- Each vacuum cup of a sheet loader hangs on a sprung steel stem. This part guides the stem and carries its weight.
- Datum: the stem's axis and the top face of the holder plate.
- Holder plate: aluminium, 12 mm thick, threaded M16 × 1.5 right through. Above it lies a beam with a 15 mm opening.
- Stem: nickel-plated steel, 9.94 mm, slides 24.5 mm. A 12 mm washer on its upper end lands on this part whenever the cup hangs.
- Spring: 14 mm outside, 11.6 inside, pushes up against the underside.
- Screw recesses in the plate start 14.5 mm from the axis.
- Loads: 184 N down; 60 N sideways at the cup's lip, about 146 mm below this part's middle, when the arm stops hard.
- Dusty, and greased rarely if ever.
- 800 a year.

Steel slides here with little grease, so the bush is free-cutting brass C360, turned from 22 mm hexagon bar and nickel-plated.

The hexagon stays on as an 8 mm head. It takes a spanner, gives the spring a flat seat, and at 12.7 mm to its corners clears the screw recesses. Above it, 12 mm of M16 × 1.5 fills the plate and ends flush, since the beam's 15 mm opening would not let it through. A relief under the head lets the head seat fully.

The 10 mm bore is reamed after plating, so that the stem slides on bare brass: nickel on the stem's own nickel would gall. It runs through all 20 mm and leaves the stem 0.06 mm of play. At that length the sideways load presses the ends of the bore with 6 × 60 × 146/(10 × 20²) = 13 MPa, modest for brass. The washer lands on the flat upper end at about 5 MPa. A 0.5 mm lead-in at the lower end guides the stem in.

CAD program (CadQuery, mm):

```python
"""Guide bush. z = 0 is the holder plate's underside, 12 mm below its top face; +z is up."""

from math import cos, pi
import cadquery as cq

LEAD_IN = 0.5
CUP_PLATE_T = 12
BUSH_HEX = 22
BUSH_HEAD = 8
BUSH_THREAD = 16
GUIDE_D = 10

RELIEF = (13.8, 3)  # thread relief: diameter, width

neck, width = RELIEF

# hexagon head
bush = cq.Workplane("XY", origin=(0, 0, -BUSH_HEAD)).polygon(6, BUSH_HEX / cos(pi / 6)).extrude(BUSH_HEAD)

# threaded end: relief, thread and a chamfer to the root
bush = (
    bush.faces(">Z").workplane().circle(neck / 2).extrude(width)
    .faces(">Z").workplane().circle(BUSH_THREAD / 2).extrude(CUP_PLATE_T - width)
    .faces(">Z").edges().chamfer((BUSH_THREAD - neck) / 2)
)

# pilot bore with a lead-in
bush = (
    bush.faces(">Z").workplane().hole(GUIDE_D)  # reamed after plating, so that the stem slides on bare brass
    .faces("<Z").edges("%CIRCLE").chamfer(LEAD_IN)
)

result = bush
```
